- Upper chord, one on each side, in the rear bay of a welded truss that carries a crane's counterweight.
- Datum: the boom's pivot; x forward, y sideways, z up, in mm.
- It runs from the back of a steel frame at (−532, ±68, 10) to the front of a steel plate at (−980, ±58, −178). Both faces stand square to x, and it is welded to them all round.
- When the carriage hits its buffers, it bears up to about 14 kN, pull or push, and some 0.15 kN m of bending, since the bay has no diagonal.
- Works outdoors at times.
- Four a year.

Between its two faces the tube is 486 mm long on its axis and leans 22.8° from x. I choose standard pipe, 26.9 × 3.2 mm, in S355. Its 238 mm² carry 14 kN at 59 MPa, and the bending adds 118 MPa on 1.27 cm³. Together that is half of what S355 bears. The Euler load is about 150 kN, far above the push. The wall is chosen as much for the welder: 3.2 mm takes a full fillet against heavy plate without burning through.

Both ends are mitred to the faces they meet. Both faces stand square to x, so the two cuts are parallel. One saw setting makes both, and the same tube serves left and right when it is turned about its axis.

The part in CadQuery (millimetres):

```python
"""Outer top chord, in axes of its own: the origin is the middle of its front end, at the frame, z runs back along the tube, and x points to its upper side."""

import math

import cadquery as cq

TAIL_L = 1180
HUB_BACK = -150
TAIL_T, TAIL_MID, TAIL_END = 12, -512, 200 - TAIL_L
TAIL_FRAME_T = 20
TOP_CHORD, TOP_CHORD_D = ((70, 60), (68, 10), (58, -178)), 26.9
CHORD_WALL = 3.2


def mitred(d, wall, start, end, normal):
    """A round tube, sawn to the parallel faces at its ends; their normal points along it."""
    run = cq.Vector(*end) - cq.Vector(*start)
    length = run.Length
    rise = d * math.tan(run.getAngle(cq.Vector(*normal)))
    tube = (
        cq.Workplane("XY")
        .workplane(offset=-d)
        .circle(d / 2)
        .circle(d / 2 - wall)
        .extrude(length + 2 * d)
    )
    between_faces = (
        cq.Workplane("XZ")
        .polyline([(-d, rise), (d, -rise), (d, length - rise), (-d, length + rise)])
        .close()
        .extrude(d, both=True)
    )
    return tube.intersect(between_faces)


TAIL_BAYS = ((HUB_BACK - TAIL_T, TAIL_MID), (TAIL_MID - TAIL_FRAME_T, TAIL_END))


def chord_ends(chord, bay, side=1):
    return [(x, side * y, z) for x, (y, z) in zip(TAIL_BAYS[bay], chord[bay:])]


result = mitred(TOP_CHORD_D, CHORD_WALL, *chord_ends(TOP_CHORD, 1), (-1, 0, 0))
```
